An idler pulley turns on two 6001 bearings (12 mm bore, 8 mm wide) whose middles lie 14 mm either side of the pulley's own middle, and it needs a fixed axle that bears a steady belt pull of up to 2,080 N. Two flanged spacers with 12 H7 bores support the axle in the housing's walls, centred 22.25 mm out, and their outer faces end 26 mm out; the axle has to keep both spacers from moving outward. It is pushed in from one side after everything else is in place, its ends stay visible in a room that ends 31 mm from the middle, and 400 are needed a year for dry indoor machines.

With half the pull on each bearing and 8.25 mm from bearing to support, the axle bends with 1,040 x 8.25 = 8,580 N mm. In a 12 mm round that is 51 MPa, which stainless 303 bears easily. It also turns well and needs no plating on ends that stay in view.

The diameter is 11.98 mm, so the axle slides through both bearings and spacers by hand. A loose fit is acceptable here because the inner rings stand still under the load. Two grooves for 12 mm circlips begin exactly 26 mm from the middle, and the clips hold the spacers' flanges in. The axle is 58 mm long, which leaves 1.9 mm of metal outside each groove and keeps the ends 2 mm inside the room. Chamfers of 0.5 mm help it through the bores.

The model, in FreeCAD:

```python
"""Idler axle."""

import FreeCAD as App
import Part
from FreeCAD import Vector

LEAD_IN = 0.5
BEARINGS = {"6001": (12, 28, 8), "6804": (20, 32, 7), "6902": (15, 28, 7)}  # ISO 15: bore, outside, width
SHAFT_CLIPS = {12: (11.5, 3.3, 1.8), 15: (14.3, 3.6, 2.2)}  # DIN 471: groove, lug, back
SHAFT_CLIP_SLOT = 1.1
IDLER_BOX_W = 62
AXLE_D = BEARINGS["6001"][0]
AXLE_L = 58
AXLE_RECESS_DEPTH = 6
IDLER_FLANGE_T = 1
IDLER_FLANGE_Z = IDLER_BOX_W / 2 - AXLE_RECESS_DEPTH
AXLE_CLIP_Z = IDLER_FLANGE_Z + IDLER_FLANGE_T
AXLE_FIT = 11.98


def neck(outer, inner, z0, z1):
    """A groove round a shaft."""
    base = Vector(0, 0, z0)
    ring = Part.makeCylinder(outer / 2 + 1, z1 - z0, base)
    return ring.cut(Part.makeCylinder(inner / 2, z1 - z0, base))


axle = Part.makeCylinder(AXLE_FIT / 2, AXLE_L, Vector(0, 0, -AXLE_L / 2))
axle = axle.makeChamfer(LEAD_IN, [e for e in axle.Edges if isinstance(e.Curve, Part.Circle)])
for z in (AXLE_CLIP_Z, -AXLE_CLIP_Z - SHAFT_CLIP_SLOT):
    axle = axle.cut(neck(AXLE_D, SHAFT_CLIPS[AXLE_D][0], z, z + SHAFT_CLIP_SLOT))

result = axle
Part.show(result)
```
